This is the top half of a toy quadcopter's body and of its four hollow, lit guard rings. Datum: craft's centre on the ground, z up, nose to -y.

- Rings: centres (±34.5, ±34.5), outer radius 27.4, bore 23.5. The lower frame's rim is at z 23.7, its bore wall (radius 24.5) ends at 26.4.
- Its hooks: at ±20° and ±60° from each outward diagonal, with barbs 10° wide reaching radius 26.5, undersides rising outward from z 25.1 to 25.4.
- 1.4 mm screws from below: (±18.5, ±7.6), (0, -29), (0, 30.5); seats end at z 24.3, tips at 27.4.
- Light strips behind the bore walls, top edge z 26.25, must stay down.
- Canopy on top at z 30: screws (0, -16.5), (0, 26.5); 1.5 mm pegs (±13, -12). Its hood and tail are cut out to fit over this part's raised rails at the nose (up to z 32.75) and raised block at the stern (up to z 31.3).
- Sensor foam, top z 24.8, at (4.2, 7.8), needs backing.
- Board plugs and switch below need a central opening.

Side knock on a ring: 20 N. Tools have no side cores. 200,000 a year.

One ABS injection moulding spans all four rings, so there are no joints between ring and deck to fail in a knock. The roof is 1.0 mm thick and the rings' outer skirt 1.25 mm at its widest, since the skirt takes the 20 N and holds the hooks. Behind the hooks' recesses 0.9 mm is left, and the rounded outside thins the skirt to 0.5 mm at the rim.

The hooks need undercuts, and side cores are ruled out. I keep the recesses 0.35 mm deep, over a ledge that slopes 41 degrees. The skirt can then spring off the core, provided that the tool frees its outside first.

Two ribs in each ring end at z 26.4, 0.15 mm over the light strip, and keep it down. Six bosses with 1.1 mm pilots give the screws 3.1 mm of grip, point included. Two ribs under the deck stiffen the narrow waist beside the opening. A tongue of the deck reaches into that opening and carries a hollow 4.8 mm post down to the sensor's foam. The peg holes are 1.8 mm, for 0.15 mm of play all round.

The part in CadQuery (millimetres):

```python
"""Upper frame."""

import math
import cadquery as cq

WALL, THIN_WALL = 1.0, 0.9
DRAFT, PLAY = 1.0, 0.15  # degrees; between moulded faces that slip together
LEAN = math.tan(math.radians(DRAFT))
SPAN = 123.8
ROTOR = 34.5  # each rotor's axis from the middle, along x and y
RING_R = SPAN / 2 - ROTOR
BORE_R = 23.5
CHANNEL_R, UPPER_CHANNEL_R = 24.5, 24.6  # back of the bore's wall: the lower half, which carries the light strip, and the upper
RING_Z, RIM_Z, SEAM_Z, DECK_Z = 22.2, 23.7, 26.4, 30.0  # underside, outer joint, joint in the bore, top
SHOULDER_R, BILGE_R = 2.8, 3.7  # upper and lower rounding of the outer face
SKIRT = 1.25  # the upper frame's outer wall at its widest
WAIST_X, WAIST_R = 17.7, 4.0  # the notch between front and rear ring
WAIST_RIB_X, WAIST_RIB_L, WAIST_RIB_Z = 14.6, 14.0, 25.5  # under the deck, fore and aft through the waist
RING_GAP = ROTOR - RING_R
OPENING = [(0, -13.5), (10.4, -13.5), (10.6, -9.8), (12.2, -8.6), (12.2, 3.0), (15.0, 10.6), (15.0, 13.0), (12.4, 18.4), (9.6, 23.2), (0, 23.2)]  # in the deck, under the canopy
HOOK_ANGLES, HOOK_ARC, HOOK_TOP = (-60, -20, 20, 60), 10, 26.6  # four hooks on each lower ring snap into recesses in the upper one's skirt
SKIRT_R = RING_R - SKIRT
LEDGE_Z = 25.1
LEDGE_RISE = 0.3
RECESS_DEPTH = 0.35
KEEPER_ANGLES = (-100, 100)  # ribs in the upper ring, over the light strip
NOTCH = (2.8, -33.9)
NOSE_ROOT = [(12.0, -32.2), (12.0, -24.0), (0, -24.0)]
JAW_TIP = [(4.7, -39.6), (5.5, -39.5)]
JAW_ROWS = [(RING_Z, 2.6, 0.1), (23.0, 1.3, 0.08), (24.4, 0.4, 0.05), (26.6, 0, 0), (DECK_Z, 0.05, 0.06)]  # height, set-back of the tips, lean of the sides
NOSE_ROOM = [(0, -32.7), (3.4, -32.7), (4.9, -37.2), (6.2, -37.2), (11.0, -31.6), (11.0, -23.0), (0, -23.0)]
RAIL_END = (9.4, -20.8)
RAIL_Z, RAIL_TOP, RAIL_SLOPE = 31.4, 32.75, 5.0  # the raised rails beside the hood: at the tips, under the canopy
RAIL_ROOM, RAIL_WALL = [(0, -32.3), (5.7, -32.3), (8.1, -21.8), (0, -21.8)], 1.3
TAIL = [(0, 24.0), (12.0, 24.0), (12.0, 29.0), (5.3, 33.0), (4.9, 36.3), (0, 36.3)]
TAIL_ROOM = [(0, 23.0), (11.0, 23.0), (11.0, 28.3), (4.2, 32.3), (3.7, 35.0), (0, 35.0)]
STERN = [(0, 32.6), (4.6, 32.6), (4.6, 36.0), (0, 36.0)]
STERN_Z = 31.3
CANOPY_PEGS, CANOPY_PEG_D = [(13.0, -12.0), (-13.0, -12.0)], 1.5
PILOT_D = 1.1
CLEAR_D = 1.6
BOSS_D = 3.0
FRAME_SCREWS = [(18.5, 7.6), (-18.5, 7.6), (18.5, -7.6), (-18.5, -7.6), (0, -29.0), (0, 30.5)]
FRAME_BOSS_Z = 24.3
CANOPY_SCREWS = [(0, -16.5), (0, 26.5)]
BOARD_W = 24.0
BOARD_T = 0.8
BOARD_Z = 21.0
BOARD_TOP = BOARD_Z + BOARD_T
BAROMETER = (4.2, 7.8)
FOAM_T = 3.0
FOAM_POST_D, FOAM_POST_Z = 4.8, BOARD_TOP + FOAM_T  # the foam hangs by its adhesive on a post of the upper frame; its dry face lies on the board, and the barometer presses 1 mm into it
PODS = [cq.Location((side * ROTOR, end * ROTOR, 0), (0, 0, 1), math.degrees(math.atan2(end, side))) for side, end in ((1, -1), (-1, -1), (1, 1), (-1, 1))]


def plan(outline, z, inset=0.0):
    """A wire at height z from the right half of an anticlockwise outline, mirrored and moved in by inset."""
    corners = [cq.Vector(x, y, z) for x, y in outline + [(-x, y) for x, y in outline[-2:0:-1]]]
    moved = []
    for before, here, after in zip(corners[-1:] + corners[:-1], corners, corners[1:] + corners[:1]):
        a, b = (here - before).normalized(), (after - here).normalized()
        moved.append(here + cq.Vector(-a.y - b.y, a.x + b.x, 0) * (inset / (1 + a.dot(b))))
    return cq.Wire.makePolygon(moved, close=True)


def prism(outline, z0, z1, inset=0.0, lean=LEAN):
    """An outline drawn up from z0 to z1 with draft."""
    return cq.Workplane(obj=cq.Solid.makeLoft([plan(outline, z0, inset), plan(outline, z1, inset + lean * abs(z1 - z0))], True))


def turned(profile, arc=360):
    """A profile turned through an arc that lies evenly about +x."""
    return cq.Workplane("XZ").polyline(profile).close().revolve(arc, (0, 0, 0), (0, 1, 0)).rotate((0, 0, 0), (0, 0, 1), -arc / 2)


def placed(body, places):
    return cq.Workplane(obj=cq.Compound.makeCompound([body.val().moved(place) for place in places]))


def frame_block(z0, z1, inset=0.0, lean=0.0):
    """Four rings, the waist between each pair, and a notch at nose and tail that their blocks fill."""
    reach = ROTOR - WAIST_X - WAIST_R
    sweep_r = (reach**2 + RING_GAP**2 - WAIST_R**2) / (2 * (RING_GAP - WAIST_R))
    blend = math.degrees(math.atan2(sweep_r - RING_GAP, -reach))
    top_inset = inset + lean * (z1 - z0)

    def hollow(x, y, r, start, end):
        """A sector outside the frame, which widens as the frame narrows."""
        sector = turned([(0, z0), (r + inset, z0), (r + top_inset, z1), (0, z1)], end - start)
        return sector.rotate((0, 0, 0), (0, 0, 1), (start + end) / 2).translate((x, y, 0))

    # the waist: a long sweep towards each ring, and the round between them
    sweep = hollow(ROTOR, RING_GAP - sweep_r, sweep_r, 90, blend).cut(
        cq.Workplane("XY", origin=(0, -SPAN / 2, 0)).box(2 * SPAN, SPAN, 2 * SPAN)
    )
    waist = sweep.union(sweep.mirror("XZ")).union(hollow(WAIST_X + WAIST_R, 0, WAIST_R, blend, 360 - blend))

    middle = (
        cq.Workplane("XY", origin=(0, 0, z0))
        .box(2 * ROTOR, 2 * ROTOR, z1 - z0, centered=(True, True, False))
        .cut(waist)
        .cut(waist.mirror("YZ"))
        .cut(hollow(0, -ROTOR, RING_GAP, 0, 180))
        .cut(hollow(0, ROTOR, RING_GAP, 180, 360))
    )
    ring = turned([(0, z0), (RING_R - inset, z0), (RING_R - top_inset, z1), (0, z1)], 270)
    return middle.union(placed(ring, PODS))


def jaw_outline(back=0.0):
    return [(0, NOTCH[1]), NOTCH, *[(x - k * 0.35 * back, y + back) for k, (x, y) in zip((1, -2), JAW_TIP)], *NOSE_ROOT]


def above_rails(drop=0.0):
    """All that lies over the sloping top of the rails beside the hood."""
    slope = math.radians(RAIL_SLOPE)
    top = cq.Plane(origin=(0, JAW_TIP[0][1], RAIL_Z - drop), xDir=(1, 0, 0), normal=(0, -math.sin(slope), math.cos(slope)))
    return cq.Workplane(top).rect(100, 100).extrude(20)


def rails():
    outline = [(0, NOTCH[1]), NOTCH, *JAW_TIP, RAIL_END, (0, RAIL_END[1])]
    return prism(outline, DECK_Z - 0.5, RAIL_TOP, 0.12, 2 * LEAN).cut(above_rails())


def stern():
    return prism(STERN, DECK_Z - 0.5, STERN_Z, 0, 6 * LEAN)


def frame_skin():
    return (
        frame_block(RING_Z, DECK_Z)
        .faces(">Z").edges().fillet(SHOULDER_R)
        .faces("<Z").edges().fillet(BILGE_R)
        .union(cq.Workplane(obj=cq.Solid.makeLoft([plan(jaw_outline(back), z, lean) for z, back, lean in JAW_ROWS], True)))
        .union(cq.Workplane(obj=cq.Solid.makeLoft([plan(TAIL, z, lean + back / 2) for z, back, lean in JAW_ROWS], True)))
    )


def frame_room():
    """The hollow of the upper frame; the walls of the bores stand in it."""
    roof = DECK_Z - WALL
    room = frame_block(RIM_Z - 0.5, roof, SKIRT - 0.5 * LEAN, LEAN).faces(">Z").edges().fillet(SKIRT)
    for outline in (NOSE_ROOM, TAIL_ROOM):
        room = room.union(prism(outline, RIM_Z - 0.5, roof))
    return room.union(prism(RAIL_ROOM, roof - 0.5, RAIL_TOP - RAIL_WALL).cut(above_rails(RAIL_WALL)))


def round_rings(angles):
    return [pod * cq.Location((0, 0, 0), (0, 0, 1), angle) for pod in PODS for angle in angles]


def hook_recess():
    """In the skirt's inside, over the ledge that a hook catches."""
    back, clear = SKIRT_R + RECESS_DEPTH, SKIRT_R - 0.3
    return turned([(clear, LEDGE_Z), (SKIRT_R, LEDGE_Z), (back, LEDGE_Z + LEDGE_RISE), (back, LEDGE_Z + 0.8), (clear, HOOK_TOP + 0.4)], HOOK_ARC + 2)


def bore():
    """A ring's bore: narrowest at the seam, which a small groove marks."""
    return turned([(0, RING_Z - 1), (BORE_R + 0.3, RING_Z - 1), (BORE_R + 0.3, RING_Z), (BORE_R + 0.07, RING_Z + 0.25), (BORE_R, SEAM_Z - 0.1), (BORE_R + 0.1, SEAM_Z), (BORE_R, SEAM_Z + 0.1),
                   (BORE_R + 0.07, DECK_Z - 0.3), (BORE_R + 0.35, DECK_Z), (BORE_R + 0.35, DECK_Z + 1), (0, DECK_Z + 1)])


def keeper():
    low, high = SEAM_Z, DECK_Z - WALL + 0.1
    below, above = THIN_WALL / 2, (THIN_WALL + 0.05) / 2
    return (
        cq.Workplane("YZ", origin=(CHANNEL_R - 0.2, 0, 0))
        .polyline([(-below, low), (below, low), (above, high), (-above, high)])
        .close()
        .extrude(SKIRT_R + 0.1 - (CHANNEL_R - 0.2))
    )


frame = (
    frame_skin()
    .cut(cq.Workplane("XY").box(2 * SPAN, 2 * SPAN, RIM_Z, centered=(True, True, False)))
    .union(rails())
    .union(stern())
    .cut(frame_room())
)
channel = cq.Workplane("XY", origin=(0, 0, SEAM_Z)).circle(UPPER_CHANNEL_R).extrude(DECK_Z - SEAM_Z - WALL / 2)
frame = (
    frame.union(placed(channel, PODS))
    .cut(placed(bore(), PODS))
    .cut(placed(hook_recess(), round_rings(HOOK_ANGLES)))
    .union(placed(keeper(), round_rings(KEEPER_ANGLES)))
)
frame = frame.union(
    cq.Workplane("XY", origin=(0, 0, DECK_Z - WALL + 0.1))
    .pushPoints([(WAIST_RIB_X, 0), (-WAIST_RIB_X, 0)])
    .rect(WALL, WAIST_RIB_L)
    .extrude(WAIST_RIB_Z - DECK_Z + WALL - 0.1, taper=DRAFT / 2)
)
for x, y in FRAME_SCREWS:
    top = DECK_Z - WALL / 2 if y > NOSE_ROOT[1][1] else RAIL_Z + WALL / 2
    height = top - FRAME_BOSS_Z
    foot = cq.Vector(x, y, FRAME_BOSS_Z)
    frame = frame.union(cq.Workplane(obj=cq.Solid.makeCone(BOSS_D / 2, BOSS_D / 2 + LEAN * height, height, foot)))
    frame = frame.cut(cq.Workplane(obj=cq.Solid.makeCylinder(PILOT_D / 2, height - WALL / 2, foot)))

# holds the barometer's foam
height = DECK_Z - WALL - FOAM_POST_Z
foot = cq.Vector(*BAROMETER, FOAM_POST_Z)
frame = frame.union(cq.Workplane(obj=cq.Solid.makeCone(FOAM_POST_D / 2, FOAM_POST_D / 2 + LEAN * height / 2, height, foot)))
frame = frame.cut(cq.Workplane(obj=cq.Solid.makeCone(FOAM_POST_D / 2 - THIN_WALL, FOAM_POST_D / 2 - THIN_WALL - LEAN * height / 2, height, foot)))

# the tongue of the deck that carries that post
tongue = (
    cq.Workplane("XY", origin=(*BAROMETER, DECK_Z - WALL))
    .circle(FOAM_POST_D / 2 + 0.3)
    .extrude(WALL)
    .union(cq.Workplane("XY", origin=(*BAROMETER, DECK_Z - WALL)).box(BOARD_W / 2, FOAM_POST_D + 0.6, WALL, centered=(False, True, False)))
)
frame = frame.cut(prism(OPENING, DECK_Z - WALL, DECK_Z, lean=0).cut(tongue))
for points, radius in ((CANOPY_SCREWS, CLEAR_D / 2), (CANOPY_PEGS, CANOPY_PEG_D / 2 + PLAY)):
    frame = frame.cut(cq.Workplane("XY", origin=(0, 0, DECK_Z - WALL)).pushPoints(points).circle(radius).extrude(WALL))

result = frame
```
